Owners of a robotic mower unscrew this part to change the battery, and it keeps hose jets and wet grass out of the bay. All sizes are in mm from the chassis's flat underside and the middle of the bay. The opening is 75 long and 141 wide; blind holes in the chassis, 13 deep for 3.9 × 16 thread-forming screws, lie 47.5 behind and 47.2 ahead of the middle, 38 to either side. A foam seal, 3 thick and 86 by 152 outside, has to be squeezed to 1.9. The pack, 70 by 107 and 0.33 kg, rests on the cover with its underside 3 above the datum, pressed down by foam. The lawn is 64 below, and grass may stand 50 high. Yearly need: 20,000.

A flat plate of 105 × 159 mm covers the opening, the seal and the screws. At 4.5 mm thick it stays 59.5 mm above the lawn, clear of the grass. PP-GF30 keeps it stiff between only four screws, and it moulds with a straight pull.

The middle is sunk by 1.9 mm, and the seal lies just inside the edge of that recess. The rim around it meets the chassis, so the owner cannot crush the foam by tightening further. The screws pass through this rim, outside the seal, and need no sealing of their own.

Two ribs, 2 mm thick and 103 mm long, rise to 3 mm above the datum and carry the pack near its long sides. They also stiffen the sunken plate, which is 2.6 mm thick. The long sides have no screw near their corners, so the seal's squeeze there has to be proved with a hose.

The part in CadQuery (millimetres):

```python
"""Battery cover. Its face against the chassis is z = 0; the middle of the bay is at x = 157, y = 0."""

import math
import cadquery as cq

SIDES = (1, -1)
LEAN = math.tan(math.radians(1))  # draft of walls
TAPER = math.tan(math.radians(0.65))  # draft of bosses, ribs and bores
CLEAR = 4.4
SUMP_Z = 64
BAY = (120, 194, 70)
BAY_BOSSES = [(x, side * 38) for x in (109.5, 204.2) for side in SIDES]
COVER_T, BAY_SEAL = 4.5, (3, 1.9)  # the foam seal's thickness, free and fitted
PACK = ((BAY[0] + BAY[1]) / 2, 0, SUMP_Z + 3)
PACK_HALF = 53.5


def outline(length, width, r, by=0.0):
    """A rounded rectangle, drawn in by the given amount all round."""
    return cq.Sketch().rect(length - 2 * by, width - 2 * by).vertices().fillet(r - by)


def rib(x, length, root, tip, t=1.6):
    """A drafted rib along y, t thick at its tip."""
    grow = TAPER * (tip - root)
    return (
        cq.Workplane("XY", origin=(x, 0, root))
        .rect(t + 2 * grow, length + 2 * grow)
        .workplane(offset=tip - root)
        .rect(t, length)
        .loft(ruled=True)
    )


x0, x1, half = BAY
length, width = x1 - x0, 2 * half

cover = (
    cq.Workplane("XY", origin=(PACK[0], 0, 0))
    .placeSketch(
        outline(length + 31, width + 19, 20),
        outline(length + 31, width + 19, 20, LEAN * COVER_T).moved(cq.Location(cq.Vector(0, 0, -COVER_T))),
    )
    .loft(ruled=True)
)

seal_pocket = (
    cq.Workplane("XY", origin=(PACK[0], 0, -BAY_SEAL[1]))
    .rect(length + 2 * 6.6, width + 2 * 6.6)
    .extrude(BAY_SEAL[1])
    .edges("|Z")
    .fillet(5 + 6.6)
)
cover = cover.cut(seal_pocket)

for x in (x0 + 9, x1 - 9):
    cover = cover.union(rib(x, 2 * (PACK_HALF - 2), -BAY_SEAL[1] - 0.5, PACK[2] - SUMP_Z, 2))

screw_holes = cq.Workplane("XY").pushPoints(BAY_BOSSES).circle(CLEAR / 2).extrude(-COVER_T)
result = cover.cut(screw_holes)
```
